Inner half of a toy robot's left thigh, which swings 10° each way. Datum: floor, in the thigh's seam; x rear, y up, z outward. The part lies at z < 0.

- Hip: 5 mm shaft at (5, 83). Its clip, 9 across, lies at z = -0.1 to -0.8 and enters from the rear.
- Pelvis: flank at z = -8.2; its roof rises outward from y = 84.2 there, 20.8 across for 16.5 up.
- Fixed 3 mm pin at (-4.5, 81.5); it stops the swing.
- Link on that pin, down to (-5.5, 47.5): 3.6 wide, eyes 6, inner face z = -1.4.
- Rocker ball, 3.4, at (5, 76, -6.4).
- Knee: 6.8 boss at (4, 49), between boot walls at z = ±12.5.
- Outer half: x = -10.4 to 15.6, y = 42.4 to 89.5; screws from this side at (2, 67.2), (8, 57); 1.6 pins at (11.7, 73), (12, 48.5).
- A motor plug, 3.2 x 2.4, passes beside the hip.

Loads: 290 N along the thigh; or 4 N m sideways, shared with the outer half's bore, which bears up to z = 3.7. 100,000 a year.

A PA6-GF30 shell with a 1.5 wall, 1.2 where it is cut for the pelvis, parted on the seam so that every hole draws along z. The glass wants a hardened mould.

Toward the pelvis I cut it flat at z = -7.9, 0.3 short of the flank. Its top is cut back for the pelvis roof at both ends of the swing.

The hip bore runs from that flat to the clip's slit, about 7 long below the shaft; above the shaft the roof's cut opens the last 2 and leaves 5. The sideways pull is its worst case: outward, it loads that shorter side, so the bores bear from z = -5.9 to 3.7, and 6 x 4000 / (5 x 9.6²) gives about 52 MPa at their edges. ABS yields at about 45, some 15% too little, so this half is PA6-GF30, good for about 100 MPa even when moist. The outer half's edge bears the same 52 MPa, so I ask its designer for PA6-GF30 too, and for a glue that holds its trim on nylon. The wall over the bore thins to nothing at z = -5.9, so the pull is still to be tested. The slit opens through the rear seam, so the clip goes on with the thigh closed.

The fixed pin passes through a curved slot whose ends stop the swing at 10°; no separate stop is needed. An upright fork, 3.5 wide and 5 high, takes the rocker's ball and lets it slide as the thigh tilts. Between slot and hip a 2.9 x 3.9 bay passes the plug. The knee hole is 7.25. Screw heads sink into wells on this hidden side.

CAD program (build123d, mm):

```python
"""Thigh left inner, in PA6-GF30 for the pressure in its hip bore."""

import math
from functools import cache
from build123d import *

WALL = 1.5
SKIN_DRAFT = 1.8
RIB, RIB_DRAFT = 1.1, 0.6
TALL = 30  # past the deepest shell
CLEAR_D = 2.4
BOSS_D, WELL_D, TUBE_D, NEST, SEAT = 4.4, 4.7, 6.8, 0.8, 2.3
RIM_PIN_D, RIM_PIN_L, RIM_BOSS_D = 1.6, 2, 3.6  # pins that keep a seam flush far from its screws
LEAD_IN = 0.4
LEG_X, HIP, KNEE = 23.4, (5, 83), (4, 49)
LINK_OFFSET = (-9.5, -1.5)
STRIDE = 10
ROCKER_Z = 76
LEG_NOTCH = ((15.2, 68), (36, 68), (36, 100.7), (15.2, 84.2, 1))
HIP_D = 5
LINK_PIN_D = 3
HIP_PLAY = 0.12
CLIP_D = 9
CLIP_X = 22.6
THIGH = (
    (42.4, 1.5, 9, 9.2, 9.2), (43.1, -0.8, 11.6, 10.7, 10.7), (45.5, -4.5, 14.4, 11.7, 11.8), (49, -7.3, 15.3, 12, 12.1), (57, -9.2, 15.6, 11.9, 12.2),
    (63, -9.7, 15.4, 11.4, 12.3), (71, -10.3, 14.8, 10.2, 12), (78, -10.4, 14, 8.6, 11), (83.5, -9.6, 12.9, 6.9, 9.4), (86.8, -7.8, 11.4, 5.5, 7.3),
    (88.6, -4.6, 9, 4.2, 5.2), (89.5, 0.5, 5.5, 2.3, 2.6),
)
THIGH_INNER = tuple((*row[:3], row[4], 3.3) for row in THIGH)
THIGH_LINE, THIGH_FLAT = 63, 7.9
THIGH_PANEL = ((-7.6, 65.4, 1.5), (5.8, 65.4, 1.5), (5.2, 76.8, 1.5), (-0.6, 76.8, 4), (-7, 73.4, 2))
THIGH_BAR = ((-5.2, 70.3), (4.6, 70.3), (4.6, 72.1), (-5.2, 72.1))
THIGH_SCREWS, THIGH_PINS = ((2, 67.2), (8, 57)), ((11.7, 73), (12, 48.5))
LINK_W = 3.6
LINK_T = 3.2
LINK_Z = 0.2
LINK_EYE_D = 6
LINK_GUIDES = (55.6, 74)
KNEE_D = 7.25
ROCKER_BALL_D = 3.4
WIRE_BAY = (-0.6, 82.4)


def polar(centre, reach, angle):
    return centre[0] + reach * math.cos(math.radians(angle)), centre[1] + reach * math.sin(math.radians(angle))


def bearing(a, b):
    return math.degrees(math.atan2(b[1] - a[1], b[0] - a[0]))


LINK_TOP, LINK_FOOT = ((x + LINK_OFFSET[0], y + LINK_OFFSET[1]) for x, y in (HIP, KNEE))
CUT = Mode.SUBTRACT


def slope(angle):
    return math.tan(math.radians(angle))


def flipped(corners, side):
    return tuple((side * c[0], *c[1:]) for c in corners)


def span(x0, y0, x1, y1):
    return (x0, y0), (x1, y0), (x1, y1), (x0, y1)


def around(at, width, height):
    return span(at[0] - width / 2, at[1] - height / 2, at[0] + width / 2, at[1] + height / 2)


def outline(corners, radius=0, grow=0, z=0):
    """A closed outline through corners (x, y) or (x, y, radius), moved outward by grow."""
    if sum(a[0] * b[1] - a[1] * b[0] for a, b in zip(corners, (*corners[1:], corners[0]))) < 0:
        corners = corners[::-1]
    points, bends, edges = [Vector(c[0], c[1], z) for c in corners], [], []
    for k, (corner, p) in enumerate(zip(corners, points)):
        a, b = (p - points[k - 1]).normalized(), (points[(k + 1) % len(points)] - p).normalized()
        turn, out = math.atan2(a.cross(b).Z, a.dot(b)) / 2, Vector(a.Y + b.Y, -a.X - b.X).normalized()
        r, way = corner[2] if len(corner) > 2 else radius, math.copysign(1, turn)
        r, p = r and max(r + grow * way, 0.1), p + out * (grow / math.cos(turn))
        bends.append((p - a * (r * math.tan(abs(turn))), p - out * (way * r * (1 / math.cos(turn) - 1)), p + b * (r * math.tan(abs(turn)))))
    for (start, middle, end), following in zip(bends, bends[1:] + bends[:1]):
        if (end - start).length > 1e-6:
            edges.append(Edge.make_three_point_arc(start, middle, end))
        edges.append(Edge.make_line(end, following[0]))
    return Wire(edges)


def prism(corners, z0, z1, radius=0, draft=0, grow=0):
    """The outline extruded from z0 to z1; a positive draft narrows it on the way."""
    start = outline(corners, radius, grow, z0)
    if not draft:
        return Solid.extrude(Face(start), (0, 0, z1 - z0))
    return Solid.make_loft([start, outline(corners, radius, grow - slope(draft) * abs(z1 - z0), z1)], ruled=True)


def rib(corners, z0=0):
    return prism(corners, z0, TALL, draft=-RIB_DRAFT)


def turned(profile, axis="Z", arc=360):
    """A profile of (radius, along) revolved about X, Y or Z; half a turn about X or Y lies above Z = 0."""
    body = Solid.revolve(Face(outline(profile)), arc, Axis((0, 0, 0), (0, -1, 0)))
    return {"X": Rot(0, 0, -90), "Y": Rot(0, 0, 0), "Z": Rot(90, 0, 0)}[axis] * body


def post(at, d, z0, z1=TALL, draft=0):
    """A round of diameter d at z0; a positive draft narrows it toward z1."""
    return Pos(*at[:2]) * turned(((0, z0), (d / 2, z0), (d / 2 - slope(draft) * abs(z1 - z0), z1), (0, z1)))


def blended(rows, step=4):
    """More rows, on curves that pass through the given ones and never overshoot them."""
    gaps = [math.hypot(b[0] - a[0], max(abs(v - u) for u, v in zip(a[1:4], b[1:4]))) for a, b in zip(rows, rows[1:])]
    rates = [[(v - u) / gap for u, v in zip(a, b)] for a, b, gap in zip(rows, rows[1:], gaps)]
    slopes = [rates[0], *([2 * p * q / (p + q) if p * q > 0 else 0 for p, q in zip(a, b)] for a, b in zip(rates, rates[1:])), rates[-1]]
    for a, b, p, q, gap in zip(rows, rows[1:], slopes, slopes[1:], gaps):
        count = math.ceil(gap / step) + 1
        for t in (k / count for k in range(count)):
            yield [(1 + 2 * t) * (1 - t) ** 2 * u + t * (1 - t) ** 2 * gap * r + t * t * (3 - 2 * t) * v + t * t * (t - 1) * gap * s for u, v, r, s in zip(a, b, p, q)]
    yield rows[-1]


@cache
def sections(rows, count=24):
    """Points and normals on the arches of a half body. Fullness 2 is an ellipse, 5 nearly square."""
    middle, reach, lean = (rows[0][0] + rows[-1][0]) / 2, (rows[-1][0] - rows[0][0]) / 2, slope(SKIN_DRAFT)
    arches = []
    for y, x0, x1, depth, n0, n1, rise in blended([(*r[:4], *(r[4] if isinstance(r[4], tuple) else (r[4], r[4])), sum(r[5:])) for r in rows]):
        arches.append([])
        for k in range(count + 1):
            c, s = math.cos(k * math.pi / count), math.sin(k * math.pi / count) * (0 < k < count)
            n = n1 if c > 0 else n0
            r = (abs(c) ** n + s**n) ** (-1 / n)
            z = depth * r * s
            x = (x0 + x1) / 2 + ((x1 - x0) / 2 - lean * z) * r * c
            shoulder = math.sin(min(max(abs(x) - 5, 0) / 40, 1) * math.pi / 2) ** 2
            arches[-1].append(Vector(x, y - (y - middle) / reach * lean * z + rise * shoulder, z))

    def tangent(line, k):
        return sum(((b - a).normalized() for a, b in zip(line[max(k - 1, 0) :], line[max(k, 1) : k + 2])), Vector())

    def normal(i, k):
        end = (i == len(arches) - 1) - (i == 0)
        n = Vector(0, end, 0) if end else tangent([arch[k] for arch in arches], i).cross(tangent(arches[i], k))
        return Vector(n.X, n.Y, n.Z * (0 < k < count)).normalized()

    return [[(p, normal(i, k)) for k, p in enumerate(arch)] for i, arch in enumerate(arches)]


@cache
def half(rows, grow=0):
    """The half body above Z = 0, lofted along Y through its rows, its skin moved outward by grow."""
    skin = Face.make_surface_from_array_of_points([[p + n * grow for p, n in arch] for arch in sections(rows)], tol=0.02, min_deg=3, max_deg=3)
    rims, ends = ([e for e in skin.edges() if ((e @ 0.5).Z < 1e-4) == low] for low in (True, False))
    chords = [Edge.make_line(e @ 0, e @ 1) for e in ends]
    return Solid(Shell([skin, *(Face(Wire([e, chord])) for e, chord in zip(ends, chords)), Face(Wire(rims + chords))]))


def within(body, *stencils):
    """What lies of the body inside each stencil."""
    return [piece for stencil in stencils for piece in body.intersect(stencil).solids()]


def bevelled(corners, below, above, radius=0, bevel=0.6):
    """A stencil along Z whose wall slopes in between two surfaces, each a function of x and y."""
    def ring(grow, height):
        flat = outline(corners, radius, grow).edges()
        return Wire([Edge.make_spline([Vector(p.X, p.Y, height(p.X, p.Y)) for p in (e @ 0, e @ 0.33, e @ 0.67, e @ 1)]) for e in flat])

    levels = ((bevel, lambda x, y: -1), (bevel, lambda x, y: below(x, y) - 0.3), (-bevel, lambda x, y: above(x, y) + 0.3), (-bevel, lambda x, y: TALL))
    return Solid.make_loft([ring(*level) for level in levels], ruled=True)


def panel(rows, corners, lift, base=0, radius=0, front=False):
    """A raised field with a sloping edge, on the face of a half body or on its front seam."""
    turn = (lambda v: (v.Z, v.Y, -v.X)) if front else tuple

    def surface(grow):
        cloud = [(turn(p + n * grow), turn(n)) for arch in sections(rows) for p, n in arch if turn(n)[2] > 0.2]

        def height(x, y):
            x = abs(x) if front else x
            near = sorted(cloud, key=lambda c: math.hypot(c[0][0] - x, c[0][1] - y))[:4]
            return sum(p[2] - (n[0] * (x - p[0]) + n[1] * (y - p[1])) / n[2] / 2 for p, n in near) / 4

        return height

    stencil = bevelled(corners, surface(base), surface(lift), radius)
    return within(half(rows, lift), Rot(0, -90, 0) * stencil if front else stencil)[0]


def groove(rows, y):
    """A V-shaped line round a half body."""
    arch, wires = min(sections(rows), key=lambda arch: abs(arch[0][0].Y - y)), []
    for step, grow in ((-0.9, 0.45), (0, -0.45), (0.9, 0.45)):
        curve = Edge.make_spline([Vector(p.X + n.X * grow, y + step, p.Z + n.Z * grow) for p, n in arch])
        wires.append(Wire([curve, Edge.make_line(curve @ 1, curve @ 0)]))
    return prism(span(-TALL, y - 0.9, TALL, y + 0.9), 0, TALL).cut(Solid.make_loft(wires, ruled=True))


def tubes(points):
    return [post(p, TUBE_D, 0, draft=-RIB_DRAFT) for p in points]


def wells(points):
    """The way of a screw: a well for its head, a hole, and a nest for the boss."""
    nest, hole, well = BOSS_D / 2 + 0.1, CLEAR_D / 2, WELL_D / 2
    profile = ((0, 0), (nest, 0), (nest, NEST), (hole, NEST), (hole, SEAT), (well, SEAT), (well + slope(RIB_DRAFT) * TALL, TALL), (0, TALL))
    return [Pos(*p) * turned(profile) for p in points]


def led_hole(at, d, z0, z1=TALL):
    """A straight hole with a lead-in at its mouth, z0."""
    return Pos(*at) * turned(((0, z0), (d / 2 + LEAD_IN, z0), (d / 2, z0 + math.copysign(LEAD_IN, z1 - z0)), (d / 2, z1), (0, z1)))


def rim_bosses(points):
    return [post(p, RIM_BOSS_D, 0, draft=-1) for p in points]


def rim_holes(points):
    return [led_hole(p, RIM_PIN_D + 0.15, 0, RIM_PIN_L + 0.5) for p in points]


def pelvis_relief(grow=0):
    """What the inner thigh gives up to the pelvis, through its whole stride."""
    flat, (x0, z0), (x1, z1) = THIGH_FLAT, LEG_NOTCH[3][:2], LEG_NOTCH[2]
    rise = (z1 - z0) / (x1 - x0)
    top = z0 - 0.5 + (LEG_X - x0) * rise
    roof = Rot(0, -90, 0) * prism(((-4, top + 4 * rise), (16, top - 16 * rise), (16, 100), (-4, 100)), -25, 25, grow=grow).cut(prism(span(flat + 1 - grow, 60, 30, 110), -30, 30))
    side = Rot(0, -90, 0) * prism(((flat, 74.4, 1.6), (flat + 7, 67.6), (flat + 7, 100), (flat, 100)), -25, 25, grow=grow)
    return [side, *(roof.rotate(Axis((*HIP, 0), (0, 0, 1)), way * STRIDE) for way in (-1, 1))]


def stride_arc(width, z0, draft=0):
    """The way of the hip pin through the inner thigh; a play of 0.15 at its ends is the stride's last degree."""
    reach, middle = math.dist(HIP, LINK_TOP), bearing(HIP, LINK_TOP)
    ends = [polar(HIP, reach, middle + a) for a in (1 - STRIDE, 0, STRIDE - 1)]
    rims = [Pos(0, 0, z) * Wire([Edge.make_three_point_arc(*ends)]).offset_2d(width / 2 - slope(draft) * (z - z0)) for z in (z0, TALL)]
    return Solid.make_loft(rims, ruled=True)


def thigh_skin(rows, side):
    with BuildPart() as skin:
        add(half(rows))
        add(groove(rows, THIGH_LINE), mode=CUT)
        add(panel(rows, flipped(THIGH_PANEL, side), 0.4, front=True))
        add(panel(rows, flipped(THIGH_BAR, side), 0.9, 0.4, 0.8, front=True))
    return skin.part


def link_face(side):
    """How far from the seam the outer or the inner shell meets the link."""
    return LINK_T / 2 + side * LINK_Z + 0.15


def link_guide(y, side):
    """A notched rib. The outer shell's have a finger behind the link, which holds its eye ready for the pin."""
    x = LINK_FOOT[0] + (LINK_TOP[0] - LINK_FOOT[0]) * (y - LINK_FOOT[1]) / (LINK_TOP[1] - LINK_FOOT[1])
    front, back = x - LINK_W / 2 - 0.35, x + LINK_W / 2 + 0.7
    return rib(span(-14, y, back + (RIB if side > 0 else -1), y + RIB)).cut(prism(span(front, y - 1, back, y + 3), 0, link_face(side)))


def knee_mouths(side):
    """Inside the boot, the thigh is open in front to the link's foot, and below to the motor's lead"""
    x, y = LINK_FOOT
    link = prism(span(-14, y, x + LINK_W / 2, LINK_GUIDES[0] - 0.1), 0, link_face(side))
    return [prism(span(-14, 40, x + 3.6, y + 5.1), 0, 14, 1, 1), link, prism(span(x, 41, 0.4, y), 0, 3.2, draft=1)]


def clip_slit():
    """The E-clip goes in through the rear seam, and lies between the two hip bosses"""
    r = CLIP_D / 2 + 0.2
    return prism(((HIP[0] - r, HIP[1] - r, r - 0.1), (20, HIP[1] - r), (20, HIP[1] + r), (HIP[0] - r, HIP[1] + r, r - 0.1)), 0, LEG_X - CLIP_X + 0.1)


@cache
def make_thigh_right_inner():
    """A fork takes the rocker's ball; the ends of the hip pin's slot stop the stride; the motor's plug passes between slot and hip"""
    fork, slot = around((HIP[0], ROCKER_Z), ROCKER_BALL_D + HIP_PLAY, 5), LINK_PIN_D + 0.3
    hubs = [post(HIP, HIP_D + 3.4, 0, draft=-1), stride_arc(slot + 2.8, link_face(-1), -1), prism(fork, 4.6, TALL, 0.5, -1, 1.2)]
    r, mouth = (HIP_D + HIP_PLAY) / 2, THIGH_FLAT - LEAD_IN
    journal = Pos(*HIP) * turned(((0, 0), (r + slope(RIB_DRAFT) * mouth, 0), (r, mouth), (r + 2 * LEAD_IN, THIGH_FLAT + LEAD_IN), (0, THIGH_FLAT + LEAD_IN)))
    bores = [journal, stride_arc(slot + 0.1, 0, RIB_DRAFT), prism(fork, 0, TALL, 0.5), prism(around(WIRE_BAY, 2.9, 3.9), 0, TALL, 0.5, RIB_DRAFT)]
    with BuildPart() as shell:
        add(thigh_skin(THIGH_INNER, -1))
        add(pelvis_relief(), mode=CUT)
        with BuildPart(mode=CUT):
            add(half(THIGH_INNER, -WALL))
            add(pelvis_relief(1.2), mode=CUT)
            add([*tubes(THIGH_SCREWS), *rim_bosses(THIGH_PINS), link_guide(LINK_GUIDES[0], -1), *hubs], mode=CUT)
        add(prism(around(LINK_TOP, LINK_EYE_D + 0.9, LINK_EYE_D + 4), 0, link_face(-1), 3.2), mode=CUT)
        add([*wells(THIGH_SCREWS), *rim_holes(THIGH_PINS), post(KNEE, KNEE_D, 0), *knee_mouths(-1), clip_slit(), *bores], mode=CUT)
    return shell.part


@cache
def make_thigh_left_inner():
    return make_thigh_right_inner().mirror(Plane.XY)


result = make_thigh_left_inner()
```
